We need the arm that lets one driven wheel of a 40 kg indoor robot follow the floor. The same arm must fit left and right. Take the pivot axis as datum.

The pivot is a 12 mm shoulder screw in two flanged plastic bushes, 14 outside and 12 long; their flanges bear on faces 27 mm apart. The motor's axle lies 70 mm forward at pivot height: 16 mm diameter, with horizontal flats 14 apart. It must not turn under 8 N m. A steel cap, tapped M6 at 20 mm ahead of and behind the axle, closes from below. Its two screws are drawn to 3 N m.

A coil spring of 24 mm outside diameter stands 17 mm above the axle's centre. A travel-stop sleeve is held by an M6 screw on the inboard face, 35 forward and 8 up.

The wheel may push up with 400 N, 42.5 mm outboard of the arm's middle. Travel is 8.2 degrees up and 4.1 down. Make 2,000 a year.

The spring stands over the axle, so wheel load passes almost straight through and the arm mainly resists the twist of 400 N x 42.5 mm = 17 N m. A solid block suits that. I mill it from 6061-T6 bar, 27 mm thick, which needs no tooling at 2,000 a year.

The axle enters a 16.4 mm slot from below. Its upper flat meets the slot's roof, and the arm ends 0.3 mm short of the lower flat, so the cap clamps the axle and not the arm. Two 6.6 mm holes take the cap's screws from above. At 3 N m each screw pulls about 3 / (0.2 x 0.006) = 2,500 N. The two together hold the 7.7 mm wide flats against 5,000 N x 7.7 mm = 38 N m, well over the 8 asked. They bend the roof over the axle to about 120 MPa at the pocket's rim. The usual 10 N m for M6 would make that 400 MPa, and 6061-T6 yields at 240, so the screws must not be drawn tighter.

A pocket 24.6 wide and 3 deep holds the spring, with 10 mm of metal left over the axle. The pivot boss is 26 mm wide round a 14 mm bush bore, which leaves a 6 mm wall. The sleeve's hole is tapped 12 mm deep from both faces, so one arm serves either side.

The model, in CadQuery:

```python
"""Swing arm. About its pivot; the axle lies in the slot, with its flats between the slot's roof and the cap."""

import cadquery as cq

CLEAR = {2: 2.4, 3: 3.4, 4: 4.5, 5: 5.5, 6: 6.6, 10: 10.5}  # clearance holes of metric screws
PITCH = {2: 0.4, 3: 0.5, 4: 0.7, 5: 0.8, 6: 1.0, 10: 1.5}
ARM_L = 70
ARM_T = 27
ARM_BOSS = 13
ARM_TOP = 20
ARM_END = 97
BUSH = dict(bore=12, od=14, length=12, flange=20, t=1)  # sold oversize, for a press fit in 14 H7
AXLE_D = 16
AXLE_FLATS = 14
SLOT_W = 16.4
SLOT_R = 4.2
CLAMP_GAP = 0.3
CAP_SCREWS = 20
SEAT_D = 24.6
SEAT_DEEP = 3
SLEEVE_AT = (-35, 8)
SLEEVE_THREAD = 12

low = CLAMP_GAP - AXLE_FLATS / 2
boss = (
    cq.Workplane("YZ", origin=(-ARM_T / 2, 0, (ARM_TOP - ARM_BOSS) / 2))
    .slot2D(ARM_TOP + ARM_BOSS, 2 * ARM_BOSS, 90)
    .extrude(ARM_T)
)
slot = (
    cq.Workplane("XY")
    .box(2 * ARM_T, SLOT_W, 2 * AXLE_D)
    .edges("|X")
    .fillet(SLOT_R)
    .translate((0, -ARM_L, AXLE_FLATS / 2 - AXLE_D))
)
arm = (
    cq.Workplane("YZ", origin=(-ARM_T / 2, 0, 0))
    .polyline([(0, low), (0, ARM_TOP), (-ARM_END, ARM_TOP), (-ARM_END, low)])
    .close()
    .extrude(ARM_T)
    .union(boss)
    .edges(cq.selectors.NearestToPointSelector((0, -ARM_BOSS, low)))
    .fillet(8)
    .edges("|X and <Y")
    .fillet(2)
    .cut(slot)
)
for face in (">X", "<X"):
    arm = (
        arm.faces(face)
        .workplane(origin=(0, 0, 0))
        .cskHole(BUSH["od"], BUSH["od"] + 1, 90, ARM_T)
    )
for face in (">X", "<X"):  # tapped from both faces, so that one arm serves left and right
    arm = (
        arm.faces(face)
        .workplane(origin=(0, *SLEEVE_AT))
        .cboreHole(6 - PITCH[6], 6, SLEEVE_THREAD, ARM_T)
    )
arm = (
    arm.faces(">Z")
    .workplane(origin=(0, -ARM_L, ARM_TOP))
    .hole(SEAT_D, SEAT_DEEP)
    .faces(">Z")
    .workplane(origin=(0, -ARM_L, ARM_TOP))
    .pushPoints([(0, -CAP_SCREWS), (0, CAP_SCREWS)])
    .hole(CLEAR[6])
)

result = arm
```
